Each 400 V bushing of a transformer has a copper M20 stem. Under the cover, in hot oil, something on that stem must hold the bushing from below, pass the current on, and stop the stem from turning. Design it; four go in each unit, 1,200 a year.

Heights count from the face that meets the copper link:

- Below: a flat link with a 21 mm hole, pressed up by a nut. It carries 577 A.
- Above, at 20 mm: a fibre washer 52 mm across, under a porcelain.
- Round it: a locking bar 12 mm thick with a slot 30.4 x 40.4 mm, corner radius 5. The bar needs a ledge to lie on, and must not touch the fibre washer.
- Torque on the stem: up to 100 N m.

The current enters from the link's face and leaves through the stem's thread, so the collar is copper too, turned from bar and tinned.

It is 40 mm across and tapped M20 right through its 20 mm height, so the thread engages over a full diameter. Solder then keeps it from unscrewing under the torque. The lower face is left round. Inside its edge chamfer and outside the link's hole it offers about 850 mm2, or 0.7 A/mm2.

Two flats, 30 mm apart, are milled on the upper part only. They enter the slot with 0.4 mm of play and take the torque. They are 12.2 mm high, which leaves a ledge at 7.8 mm for the bar. The 12 mm bar then ends 0.2 mm below the collar's top, so the fibre washer bears on copper and the bar stays free of the bushing's clamping force.

CAD program (CadQuery, mm):

```python
"""LV stem collar. Tapped M20 and fixed on the stem, it holds the porcelain from the oil's side; its two flats stand in the lock bar."""

import cadquery as cq

LV_STEM_D = 20
LV_SHOULDER_D = 40
LV_SHOULDER_H = 20
LV_FLATS_AF, LV_FLATS_H = 30, 12.2  # on each stem's collar
SIDES = (-1, 1)
EDGE = 0.5

r = LV_SHOULDER_D / 2

result = (
    cq.Workplane("XY")
    .circle(r)
    .extrude(LV_SHOULDER_H)
    .faces("<Z or >Z")
    .edges()
    .chamfer(EDGE)
    .faces(">Z")
    .workplane()
    .hole(LV_STEM_D)
    .pushPoints([(s * (LV_FLATS_AF + r) / 2, 0) for s in SIDES])
    .rect(r, 2 * r)
    .cutBlind(-LV_FLATS_H)
)
```
